A robot's wrist tilts ±115° at up to 270°/s between two arms, and on the side away from the drive it needs a hollow journal that carries it in a ball bearing. Measured outward from the wrist's side face, which has a 38 mm pilot bore and four M4 threads on a 49 mm circle, the 60 mm bearing lies from 10.5 to 20.5 mm and the lip of a 60 mm shaft seal runs at 7.5 mm. Motor leads pass through the middle in a rubber grommet made for a 20 mm hole in 2 mm sheet, a spool with a 30 mm spigot 15 mm long enters from outside, the bearing may see 1 kN, coolant splashes nearby, and 600 are built yearly.

The seal and the leads shape this piece more than strength does: 1 kN at 15.5 mm from the wrist gives about 1 MPa. C45 is chosen for a journal that can be ground and withstands the seal's lip.

The journal is 60.01 mm, a tight fit in the bearing's inner ring, and runs from the wrist's face to a 65 mm collar at 20.5 mm that the ring is pressed against. Its first 5 mm form a cone, 2 mm deep, which opens the seal's lip during assembly and ends before the lip's track at 7.5 mm. A ground spigot of 37.98 mm, 5 mm long, centres the piece in the wrist.

The bore is 30 mm for the spool's spigot. At the inner end a web 2 mm thick with a 20 mm hole takes the grommet. Four 4.5 mm holes run lengthwise through the wall, 7 mm from the bore and 3 mm from the journal, so the screws go in from outside with the wrist already in place. At the wrist's face the cone thins the metal outside them to 1.25 mm, which is ample at 1 MPa.

The model, in FreeCAD:

```python
"""Trunnion."""

import math
import FreeCAD as App
import Part
from FreeCAD import Vector

Z = Vector(0, 0, 1)


def ring(circle, count, start=0):
    """Points evenly spaced on a bolt circle."""
    return [polar(circle / 2, start + 360 * k / count) for k in range(count)]


def polar(radius, angle):
    return radius * math.cos(math.radians(angle)), radius * math.sin(math.radians(angle))


CLEAR = {3: 3.4, 4: 4.5, 5: 5.5, 6: 6.6, 8: 9, 10: 11, 12: 13.5}
LEAD = 0.5  # lead-in chamfer
SEAL_LEAD = (2, 5)  # depth and length of the cone that opens a seal's lip, DIN 3760
CLOSE_FIT = 0.02
BEARING_BORE = 60
BEARING_W = 10
JOURNAL_D = BEARING_BORE + 0.01
END_PLAY = 0.5  # beside the bearing's outer ring: the drive on the wrist's other side alone locates the wrist endways
PLUG_PLATE_T = 2
GROMMET_HOLE = 20
J5_BEARING_Y = 48
WRIST_HALF = 38
TRUNNION_PILOT = (38, 5)
TRUNNION_BORE = 30
TRUNNION_COLLAR = (65, 2)
TRUNNION_HOLES = ring(49, 4, 45)


def lathe_work(profile):
    """Outside and bore, each from the bottom up."""
    outside, bore = profile
    points = [Vector(r, 0, z) for r, z in outside + bore[::-1]]
    section = Part.Face(Part.makePolygon(points + points[:1]))
    return section.revolve(Vector(0, 0, 0), Z, 360)


def steps(low, *lands, lead=LEAD):
    """A stepped profile from low up through (diameter, top) lands, chamfered at both ends; a bore's lead is negative."""
    points = []
    for d, top in lands:
        points += [(d / 2, low), (d / 2, top)]
        low = top
    (r0, z0), (r1, z1) = points[0], points[-1]
    return [(r0 - lead, z0), (r0, z0 + abs(lead)), *points[1:-1], (r1, z1 - abs(lead)), (r1 - lead, z1)]


TRUNNION_LENGTH = J5_BEARING_Y + BEARING_W + END_PLAY + TRUNNION_COLLAR[1] - WRIST_HALF
TRUNNION_STEPS = steps(-TRUNNION_PILOT[1], (TRUNNION_PILOT[0] - CLOSE_FIT, 0), (JOURNAL_D, TRUNNION_LENGTH - TRUNNION_COLLAR[1]), (TRUNNION_COLLAR[0], TRUNNION_LENGTH))
TRUNNION = (TRUNNION_STEPS[:3] + [(BEARING_BORE / 2 - SEAL_LEAD[0], 0), (JOURNAL_D / 2, SEAL_LEAD[1])] + TRUNNION_STEPS[4:],
            steps(-TRUNNION_PILOT[1], (GROMMET_HOLE, PLUG_PLATE_T - TRUNNION_PILOT[1]), (TRUNNION_BORE, TRUNNION_LENGTH), lead=-1))
TRUNNION_BOLTS = [Part.makeCylinder(CLEAR[4] / 2, TRUNNION_LENGTH + 2, Vector(x, y, -1)) for x, y in TRUNNION_HOLES]

result = lathe_work(TRUNNION).cut(TRUNNION_BOLTS)
Part.show(result)
```
